Design the cutter for a tracked slope mower. It bolts under a hub on the engine's vertical shaft and must cut a 550 mm circle and stand the grass up before cutting it.

- Speed 3,350 rpm, clockwise from above.
- Hub: flat 70 mm flange facing down, M10 centre bolt, and two M6 driving bolts, 26 mm either side of the axis.
- The driving bolts shear at 250 N m when it strikes a stone. The cutter must survive that.
- A guard surrounds it at 287 mm radius, and a belt housing lies 46 mm above the hub's lower face.
- It meets sand, stones and wet grass, and is resharpened or replaced by the owner's fitters.
- 600 a year, plus spares.

A straight bar is simple to balance, sharpen and replace: 550 mm long, 60 mm wide and 4 mm thick. Each half, about 0.5 kg centred 136 mm out, pulls with 0.5 × 0.136 × 351² = 8.4 kN. Across the 10.5 mm centre hole that is some 42 MPa. A strike at 250 N m bends the bar edgewise at 250,000 / (4 × 60² / 6) = 104 MPa.

Sand and stones call for a hard edge that doesn't shatter, so the steel is 42CrMo4, oil-quenched and then tempered to 45 HRC; the quench alone would leave it harder, but brittle. It is laser-cut and bent while soft, then hardened, tempered and ground.

The leading edges are ground at 30 degrees from 170 mm out to the tip, with a 0.5 mm land. Behind them the outer ends turn up at 30 degrees as wings, whose draught lifts the grass. The wings stay well below the belt housing. Two 6.6 mm holes take the driving bolts.

The model, in build123d:

```python
"""Blade. Its underside is z = 0, and the hub's lower face bears on it at z = 4."""

from math import atan2, cos, degrees, dist, radians, sin, sqrt, tan
from build123d import *

SIDES = (-1, 1)  # the blade's two halves, toward -y and +y
CUT_W = 550
BLADE_T, BLADE_W, BLADE_BOLT, EDGE_FROM, EDGE_ANGLE, EDGE_LAND = 4, 60, 26, 170, 30, 0.5


def level(z=0):
    return Plane.XY.offset(z)


def front(y=0):
    return Plane.XZ.offset(-y)


def outline(points):
    """A polygon; a third number rounds that corner."""
    with BuildSketch() as sketch:
        area = sum(a[0] * b[1] - a[1] * b[0] for a, b in zip(points, [*points[1:], points[0]]))
        Polygon(*[p[:2] for p in (points if area > 0 else points[::-1])], align=None)
        for p in points:
            if len(p) > 2:
                fillet(sketch.vertices().sort_by_distance((p[0], p[1], 0))[0], p[2])
    return sketch.sketch


def oblong(u0, u1, v0, v1, r=0):
    return outline([(u, v, r) if r else (u, v) for u, v in ((u0, v0), (u1, v0), (u1, v1), (u0, v1))])


def discs(spots, d):
    with BuildSketch() as sketch:
        with Locations(*spots):
            Circle(d / 2)
    return sketch.sketch


def pad(plane, sketch, depth, mode=Mode.ADD):
    extrude(plane * sketch, amount=depth, dir=plane.z_dir, mode=mode)


def cut(plane, sketch, depth):
    pad(plane, sketch, depth, Mode.SUBTRACT)


def bore(plane, spots, d, depth):
    cut(plane, discs(spots, d), depth)


def flange(plane, a, b, angle, t, r, shape):
    """Folds the sheet that lies on plane along its edge a to b, up for a positive angle. The flange lies to the left of that edge;
    shape is its length or its outline, from the end of the bend. Gives the flange's plane."""
    width, turn = dist(a, b), radians(angle)
    edge = Plane(plane.location * Location((*a, 0), (0, 0, degrees(atan2(b[1] - a[1], b[0] - a[0])))))
    centre = t + r if angle > 0 else -r
    revolve(edge * (Plane.XZ * oblong(0, width, 0, t)), Axis(edge.from_local_coords((0, 0, centre)), edge.x_dir * (1 if angle > 0 else -1)), abs(angle))
    face = Plane(edge.location * Location((0, centre * sin(turn), centre * (1 - cos(turn))), (angle, 0, 0)))
    if shape:
        pad(face, outline(shape) if isinstance(shape, list) else oblong(0, width, 0, shape), t)
    return face


BLADE_TIP = int(sqrt((CUT_W / 2) ** 2 - (BLADE_W / 2) ** 2))


def blade_blank():
    """The blade before its edges are ground. It turns clockwise from above; the wings lift the grass."""
    edge, root, wing = BLADE_W / 2, -10, 195
    half = [(edge, BLADE_TIP), (0, CUT_W / 2), (root, BLADE_TIP), (root, wing - 12, 6), (-edge, wing - 40)]
    with BuildPart() as blade:
        pad(level(), outline(half + [(-p[0], -p[1], *p[2:]) for p in half]), BLADE_T)
        for s in SIDES:
            span = BLADE_TIP - 3 - wing
            flange(level(), (s * root, s * wing), (s * root, s * (wing + span)), 30, BLADE_T, 12, [(0, 0), (span, 0), (span - 2, 20, 3), (14, 20, 8)])
        bore(level(), [(0, 0)], 10.5, BLADE_T)
        bore(level(), [(0, s * BLADE_BOLT) for s in SIDES], 6.6, BLADE_T)
    return blade.part


run = (BLADE_T - EDGE_LAND) / tan(radians(EDGE_ANGLE))
with BuildPart() as blade:
    add(blade_blank())
    for s in SIDES:
        cut(front(s * EDGE_FROM), outline([(s * BLADE_W / 2, EDGE_LAND), (s * BLADE_W / 2, BLADE_T), (s * (BLADE_W / 2 - run), BLADE_T)]), -s * CUT_W / 4)

result = blade.part
```
